A sewing stand is pushed sideways now and then for cleaning, on four small wheels that don't swivel. Each turns on a fixed 5 mm steel pin, 15.9 mm above the floor, in a fork slot 14 mm wide whose round top is 37 mm above the floor. With someone leaning on a corner of the table, one wheel carries up to 640 N, standing still; rolling is slow, over a few metres of floorboards in a dry room. The yearly need is 80,000.

The pin's height makes the wheel 31.75 mm across, which leaves about 5 mm under the top of the slot. A width of 12.7 mm leaves 0.65 mm to each cheek.

Grey iron, sand cast in clusters, needs only a drilled hole and paint. The hole is 5.2 mm and runs straight on the pin: 640 N over 5 × 12.7 mm is 10 MPa, low enough for slow, rare rolling without a bush.

The mould parts at mid-width, and the tread falls away 5° to both sides. That draft also crowns the wheel, so it rolls on its middle. The edges are rounded to 3 mm, to spare the floorboards when the stand tilts.

The model, in OpenSCAD:

```openscad
// Caster wheel. The origin is its middle, 15.9 mm above the floor; z runs along the pin.

$fn = 96;

CASTER_D = 31.75;
CASTER_W = 12.7;
PIN_HOLE = 5.2;
DRAFT = 5;
EDGE = 3;

eps = 0.01;
arc_steps = 24;

// The rim is widest at the parting and drafted to both sides
face_r = CASTER_D / 2 - CASTER_W / 2 * tan(DRAFT);

// Centre of the edge fillet, tangent to the face and the drafted rim
edge_x = face_r + EDGE * tan(DRAFT) - EDGE / cos(DRAFT);
edge_z = CASTER_W / 2 - EDGE;

function arc(x, z, r, from, to) = [
    for (i = [0 : arc_steps])
        let (a = from + (to - from) * i / arc_steps)
            [x + r * cos(a), z + r * sin(a)]
];

module wheel() {
    rotate_extrude()
        polygon(concat(
            [[0, -CASTER_W / 2]],
            arc(edge_x, -edge_z, EDGE, -90, -DRAFT),
            [[CASTER_D / 2, 0]],
            arc(edge_x, edge_z, EDGE, DRAFT, 90),
            [[0, CASTER_W / 2]]
        ));
}

difference() {
    wheel();
    cylinder(d = PIN_HOLE, h = CASTER_W + 2 * eps, center = true);
}
```
